Design the base of a slide-in drone battery: it carries the cell and keeps the pack in its bay. Sizes are in mm from the pack's front face, its centreline and the bay's floor.

- Glued on top comes a hood 32 wide and 58.3 long, with 0.9 walls.
- A pouch cell, 29 x 50 and 7.5 thick with rounded long edges, lies on the base from 7.0 to 57.0 behind the front.
- The bay's side rails stand 17.25 from the centreline. Each has two lips that reach 1.0 inward, 1.2 above the floor and 5 long, at 4 and 40 behind the front.
- A spring tooth on each rail, 27 behind the front, reaches in to 16.2 from the centreline. Its flanks are at 25 degrees to the travel on the rear and 50 degrees on the front. Together the two teeth have to hold the pack with about 9 N.
- Pupils push the pack in blind.
- It must resist fire.
- 3,000 a year.

Lips and teeth both act at the sides, so the plate itself does the holding. It is 1 mm thick and 34 mm wide, which puts a 1 mm runner outside the hood on each side. The runners pass under the lips with 0.2 mm to spare and keep the pack from lifting.

Each runner has a notch in the tooth's own shape, with 0.25 mm of relief at its rear so that the tooth can drop in fully. The corners are cut back 1 mm over 1.8 mm of length, so a pack pushed in blind finds the rails and spreads the teeth gently.

Two low strips, 0.9 mm wide and 0.5 mm high, place the hood for gluing. They fit under the cell's rounded edges and take no width from it.

Flame-retardant ABS matches the fire demand and glues well. The part is injection moulded and gated at the tail edge, which keeps the runners smooth.

The part in CadQuery (millimetres):

```python
"""Battery cover. The pack's front face is at y = -20 and its tail toward +y; z = 0 is the bay's floor."""

from math import radians, tan
import cadquery as cq

SIDES = (-1, 1)
DETENT_Y = 7
DETENT_H = 0.8
DETENT_LAND = 0.4
DETENT_HOLD, DETENT_LEAD = 50, 25  # angles of the tooth's front and rear to the pack's way
PACK_W = 32
PACK_FRONT = -20
PACK_REAR = 38.3
PACK_WALL = 0.9
PACK_FLOOR = 1
PACK_PLAY = 0.25
RUNNER = 1
RUNNER_LEAD = 1.8
CELL = (29, 50, 7.5)
CELL_Y = PACK_REAR - PACK_WALL - 0.4 - CELL[1]
RAIL_X = PACK_W / 2 + RUNNER + PACK_PLAY


def detent_tooth(relief=0):
    """The left one, in plan; with relief at its rear it is the notch in the pack's runner."""
    tip = RAIL_X - PACK_PLAY - DETENT_H
    front, rear = DETENT_Y - DETENT_LAND / 2, DETENT_Y + DETENT_LAND / 2 + relief
    hold, lead = ((RAIL_X - tip) / tan(radians(angle)) for angle in (DETENT_HOLD, DETENT_LEAD))
    return (
        cq.Workplane("XY")
        .polyline([(RAIL_X, front - hold), (RAIL_X, rear + lead), (tip, rear), (tip, front)])
        .close()
    )


def make_battery_cover():
    # The plate under the cell: its edges run under the rails' lips, and two strips place the hood
    x = PACK_W / 2 + RUNNER
    plate = (
        cq.Workplane("XY")
        .polyline([
            (0, PACK_FRONT),
            (x - RUNNER, PACK_FRONT),
            (x, PACK_FRONT + RUNNER_LEAD),
            (x, PACK_REAR - RUNNER_LEAD),
            (x - RUNNER, PACK_REAR),
            (0, PACK_REAR),
        ])
        .close()
        .extrude(PACK_FLOOR)
        .cut(detent_tooth(PACK_PLAY).extrude(PACK_FLOOR))
        .mirror("YZ", union=True)
    )
    strips = (
        cq.Workplane("XY", origin=(0, CELL_Y - 0.8, PACK_FLOOR))
        .pushPoints([(s * (PACK_W / 2 - 1.5 * PACK_WALL - 0.1), 0) for s in SIDES])
        .box(PACK_WALL, CELL[1] + 0.5, 0.5, centered=(True, False, False))
    )
    return plate.union(strips)


result = make_battery_cover()
```
